We need the middle piece of a micro servo's case, which holds motor, sensor and axles. Datum: lower rim, z = 0, x from the case's centre; all axes at y = 0.

- Motor, x = 6.0: 10 mm round, 8 across flats facing ±x, front face at z = 7.4, nose 4 x 0.8, locating hole 1.05 at y = 3.6.
- Gear pin, x = 0.3: 1 mm, foot at z = 5.7, 30 N sideways.
- Bush, x = -5.4: 4 x 2, foot at z = 5.9, 34 N sideways, 17 N down.
- Sensor below it: 8 wide, y -3.6 to 4.3, top at z = 5.0, pilot 2.6 x 0.8.
- Wheels, 9.57 across: x = 0.3 from z = 8.7, x = -5.4 from z = 9.9.
- Covers meet it at z = 0 and 10.8; the lower one's tongues are 0.6 high, outer faces y ±5.4, x ±10.85.
- Four 1.2 mm screws pass at ±9.95, ±4.5.
- Lead grommet, 4.8 x 2.2, centred at z = -0.6, -x end.

It enters a 23.5 x 12.5 opening. 100,000 a year.

Everything hangs on the spacing of three axes, so I put all their seats in one 1.1 mm deck and the bosses under it, and let one mould half form them. Injection moulded ABS suits 100,000 a year and takes light presses without cracking.

The body is 23 x 12.1 mm, drafted, and cored from both ends. Bush and motor nose go into 3.96 mm bores, the pin into 0.99, each with a lead-in. The bush stands on a 0.9 mm ledge; even with the bush's edge chamfered, 17 N on about 5.6 mm² is 3 MPa. The pin's hole is blind, with 1.2 mm beneath it.

A 9.57 mm wheel doesn't turn freely between 1.2 mm walls, so these are relieved to about 0.9 there and beside the motor. A partition and two ribs guide the motor's flats, and a peg enters its locating hole, so it seats one way round. Unequal ribs do the same for the sensor. Tongues on top and rebates below locate the covers, and the lower rim is notched for the grommet.

The part in FreeCAD (millimetres):

```python
"""Middle case."""

import math
import FreeCAD as App
import Part
from FreeCAD import Vector

case_l, case_w, corner_r = 23, 12.1, 1.3
bottom_h = 7.5
middle_h = 10.8
draft = 0.55
wall = 1.2
deck_t = 1.1
room_r = 0.4
floor_r = 0.25
room_l, room_w = case_l - 2 * wall, case_w - 2 * wall
z_middle = bottom_h
tongue_t, tongue_h, tongue_lead, tongue_play = 0.55, 0.6, 0.2, 0.05
tongue_side, tongue_end, tongue_gap = 16.6, 6.2, 3.8
screw_x, screw_y = 9.95, 4.5
recess_h = 1.1
screw_hole = 1.3
screw_places = [(sx * screw_x, sy * screw_y) for sx in (-1, 1) for sy in (-1, 1)]
centres = 5.7
x_output = -5.4
x_pin = x_output + centres
x_motor = x_pin + centres
module = 0.3
shift = 0.55
topping = 0.15
fast_wheel = 31
first_wheel_t = 1.0
gear_gap, tip_room, end_play, lead_in = 0.2, 0.25, 0.05, 0.3
pin_d = 1.0
pin_press = 0.01
shaft_collar_h = 0.5
bush_d, bush_l, bush_press, bush_ledge = 4, 2, 0.04, 0.9  # ISO 2795 bush 1.5 x 4 x 2
output_float = 0.1
motor_d = 10
motor_flats = 8
motor_l = 12
motor_nose_d = 4
motor_key_y, motor_key_d, motor_key_h = 3.6, 1.0, 0.6
pot_back = 3.6
pot_front = 4.3
pot_pilot_d = 2.6
seat_press, pocket_play, rib_t, rib_w, pocket_depth, pot_rib_pitch = 0.04, 0.05, 1.1, 1.05, 5, 4.4
rest_inner_r, rest_r, rest_half_angle, bush_boss_r, pin_boss_r = 2.3, 3.3, 115, 3.1, 1.45
board_t = 0.8
seat_roof = 0.9
pip_h = 0.1
z_board_seat = recess_h + seat_roof
z_board = z_board_seat + pip_h
z_motor = z_board + board_t
z_under_deck = z_motor + motor_l
z_deck = z_under_deck + deck_t
z_first = z_deck + gear_gap
z_second = z_first + first_wheel_t + gear_gap
z_pin = 13.2
z_collar = z_deck - output_float - shaft_collar_h
z_bush = z_collar - bush_l
z_lead = 6.9
neck_w = 4.8
neck_h = 2.2
neck_r = 0.4
x_end_wall = (wall - case_l) / 2
X, Y, Z = Vector(1, 0, 0), Vector(0, 1, 0), Vector(0, 0, 1)


def lean(height):
    """How far a drafted wall moves in over a height."""
    return height * math.tan(math.radians(draft))


def polar(r, angle):
    return Vector(r * math.cos(angle), r * math.sin(angle), 0)


def tip_d(teeth, shifted):
    """Outside diameter of a gear; pinions are topped to keep a land."""
    return module * (teeth + 2 + 2 * shifted - (2 * topping if shifted > 0 else 0))


def block(x, y, z, l, w, h):
    """A box centred on x and y that stands on z."""
    return Part.makeBox(l, w, h, Vector(x - l / 2, y - w / 2, z))


def rectangle(l, w, z):
    """A rectangular wire about the Z axis."""
    points = [Vector(sx * l / 2, sy * w / 2, z) for sx, sy in ((-1, -1), (1, -1), (1, 1), (-1, 1))]
    return Part.makePolygon(points + points[:1])


def rounded_rectangle(l, w, r, z):
    """A rectangular wire with round corners about the Z axis."""
    arcs = [
        Part.makeCircle(r, Vector(sx * (l / 2 - r), sy * (w / 2 - r), z), Z, start, start + 90)
        for sx, sy, start in ((1, 1, 0), (-1, 1, 90), (-1, -1, 180), (1, -1, 270))
    ]
    edges = []
    for i, arc in enumerate(arcs):
        following = arcs[(i + 1) % 4]
        edges += [arc, Part.makeLine(arc.Vertexes[-1].Point, following.Vertexes[0].Point)]
    return Part.Wire(edges)


def drafted_block(l, w, r, h):
    """A block with round corners on z = 0 that narrows upward."""
    d = lean(h)
    return Part.makeLoft([rounded_rectangle(l, w, r, 0), rounded_rectangle(l - 2 * d, w - 2 * d, r - d, h)], True, True)


def sector(r, inner_r, middle, half_angle):
    """A slice of a ring about the origin; angles in degrees."""
    angles = [math.radians(middle + side * half_angle) for side in (-1, 0, 1)]
    outer = [polar(r, a) for a in angles]
    inner = [polar(inner_r, a) for a in reversed(angles)]
    return Part.Face(Part.Wire([
        Part.Arc(*outer).toShape(),
        Part.makeLine(outer[-1], inner[0]),
        Part.Arc(*inner).toShape(),
        Part.makeLine(inner[-1], outer[0]),
    ]))


def room(depth, inset=0.0):
    """The inside of a case piece, from its mouth at z = 0 upward."""
    hollow = drafted_block(room_l - 2 * inset, room_w - 2 * inset, room_r, depth)
    return hollow.makeFillet(floor_r, [e for e in hollow.Edges if abs(e.CenterOfMass.z - depth) < 0.01])


def motor_relief(depth):
    """Room for the motor's round sides, from its mouth at z = 0 upward."""
    r = motor_d / 2 + pocket_play
    return Part.makeCone(r + lean(depth), r, depth).common(block(0, 0, 0, motor_flats, case_w, depth))


def tongues(z, height, inset, grow=0.0):
    """The four tongues that locate one case piece in the next; grown, their rebates."""
    x = (room_l - 2 * inset + tongue_t - 8 * grow) / 2
    y = (room_w - 2 * inset + tongue_t - 8 * grow) / 2
    strips = []
    for side in (-1, 1):
        strips.append(block(0, side * y, z, tongue_side + 8 * grow, tongue_t + 10 * grow, height))
        strips.append(block(side * x, 0, z, tongue_t + 10 * grow, tongue_end + 8 * grow, height))
    return strips


def tongue_noses(part, inset):
    """The outer top edges of the tongues, which take the lead-in."""
    x, y = room_l / 2 - inset + tongue_t, room_w / 2 - inset + tongue_t
    top = [e for e in part.Edges if abs(e.CenterOfMass.z - middle_h - tongue_h) < 0.01]
    return [e for e in top if abs(abs(e.CenterOfMass.x) - x) < 0.01 or abs(abs(e.CenterOfMass.y) - y) < 0.01]


def rib(x, y, l, w, z, along):
    """A drafted rib that hangs from z, with a lead-in on its lower edges along one axis."""
    d = lean(pocket_depth)
    tip = z - pocket_depth
    shape = Part.makeLoft([rectangle(l, w, z), rectangle(l - 2 * d, w - 2 * d, tip)], True, True)
    edges = [
        e for e in shape.Edges
        if abs(e.CenterOfMass.z - tip) < 0.01
        and abs((e.Vertexes[1].Point - e.Vertexes[0].Point).dot(along)) > 0.1
    ]
    return shape.makeChamfer(lead_in, edges).translated(Vector(x, y, 0))


def lead_notch(rim, way):
    """The notch for the strain relief's neck in a case piece's rim, which it enters from above (way 1) or below (-1); its sides flare."""
    floor, flare = rim - way * (way * (bottom_h - z_lead) + neck_h / 2), 0.02
    mouth = rim + way * 2 * tongue_h
    half, wide = neck_w / 2, neck_w / 2 + flare * abs(mouth - floor)
    corners = [(-half, floor), (half, floor), (wide, mouth), (-wide, mouth)][::way]
    points = [Vector(x_end_wall - wall, y, z) for y, z in corners]
    notch = Part.Face(Part.makePolygon(points + points[:1])).extrude(Vector(2 * wall, 0, 0))
    edges = [
        e for e in notch.Edges
        if abs(e.CenterOfMass.z - floor) < 0.01 and abs(abs(e.CenterOfMass.y) - half) < 0.01
    ]
    return notch.makeFillet(neck_r, edges)


well_inset = lean(middle_h)

deck, under = z_deck - z_middle, z_under_deck - z_middle
case = drafted_block(case_l, case_w, corner_r, middle_h)

# Tongues above, rebates below, the gear well and the motor room
case = case.fuse(tongues(middle_h, tongue_h, well_inset))
case = case.makeChamfer(tongue_lead, tongue_noses(case, well_inset))
well = room(middle_h - deck, well_inset).rotated(Vector(0, 0, 0), X, 180).translated(Vector(0, 0, middle_h))
case = case.cut(well)
case = case.cut(room(under))
case = case.cut(tongues(0, tongue_h + 0.1, 0, tongue_play))

# The walls are relieved round the motor and the first two wheels, and the tongues leave gaps there
case = case.cut(motor_relief(under).translated(Vector(x_motor, 0, 0)))
for x in (x_pin, x_output):
    case = case.cut(Part.makeCylinder(tip_d(fast_wheel, -shift) / 2 + tip_room, middle_h - deck, Vector(x, 0, deck)))
    case = case.cut(block(x, 0, middle_h, tongue_gap, case_w, tongue_h))
    case = case.cut(block(x, 0, middle_h, case_w, tongue_gap, tongue_h))

# A partition and two ribs guide the motor's flats, and a peg lets it seat one way round only
motor_ribs = [rib(x_motor - motor_flats / 2 - pocket_play - rib_t / 2, 0, rib_t, room_w + wall / 2, under, Y)]
for side in (-1, 1):
    motor_ribs.append(rib(x_motor + motor_flats / 2 + pocket_play + rib_t / 2, side * motor_flats / 4, rib_t, rib_w, under, Y))
case = case.fuse(motor_ribs)
case = case.fuse(Part.makeCone(motor_key_d / 2 - 0.1, motor_key_d / 2, motor_key_h, Vector(x_motor, motor_key_y, under - motor_key_h)))

# Two deep and two shallow ribs take the potentiometer, likewise one way round
pot_ribs = []
for face, side in ((-pot_back, -1), (pot_front, 1)):
    depth = room_w / 2 + wall / 2 - abs(face)
    for x in (x_output - pot_rib_pitch / 2, x_output + pot_rib_pitch / 2):
        pot_ribs.append(rib(x, face + side * depth / 2, rib_w, depth, under, X))
case = case.fuse(pot_ribs)

# Bosses for the gear pin and the bush, and the rest that carries the second gear's own weight, cut back for the first
for x, r, low in ((x_pin, pin_boss_r, z_pin - wall), (x_output, bush_boss_r, z_bush - bush_ledge)):
    case = case.fuse(Part.makeCone(r - 0.05, r, z_under_deck - low, Vector(x, 0, low - z_middle)))
case = case.fuse(Part.makeCylinder(pin_boss_r, gear_gap - end_play, Vector(x_pin, 0, deck)))
rest = sector(rest_r, rest_inner_r, 180, rest_half_angle).extrude(Vector(0, 0, z_second - end_play - z_deck))
case = case.fuse(rest.translated(Vector(x_output, 0, deck)))

# Seats for the bush and the gear pin from above, and for the two pilots from below, each with a lead-in
for x, d, low, high in ((x_output, bush_d - bush_press, z_bush, z_deck), (x_pin, pin_d - pin_press, z_pin, z_first - end_play)):
    case = case.cut(Part.makeCylinder(d / 2, high - low, Vector(x, 0, low - z_middle)))
    case = case.cut(Part.makeCone(d / 2, d / 2 + 0.2, lead_in, Vector(x, 0, high - lead_in - z_middle)))
for x, d, low in ((x_output, pot_pilot_d, z_bush - bush_ledge), (x_motor, motor_nose_d, z_under_deck)):
    place = Vector(x, 0, low - z_middle)
    case = case.cut(Part.makeCylinder((d - seat_press) / 2, deck_t, place))
    case = case.cut(Part.makeCone(d / 2 + 0.15, (d - seat_press) / 2, lead_in, place))
case = case.cut(lead_notch(0, -1))

# The screws run in grooves up the room's corners, and through the deck
case = case.cut([Part.makeCone(screw_hole / 2 + lean(deck), screw_hole / 2, deck, Vector(x, y, 0)) for x, y in screw_places])
case = case.cut([
    Part.makeCone(screw_hole / 2, screw_hole / 2 + lean(middle_h - deck), middle_h - deck, Vector(x, y, deck))
    for x, y in screw_places
])

result = case.removeSplitter()
Part.show(result)
```
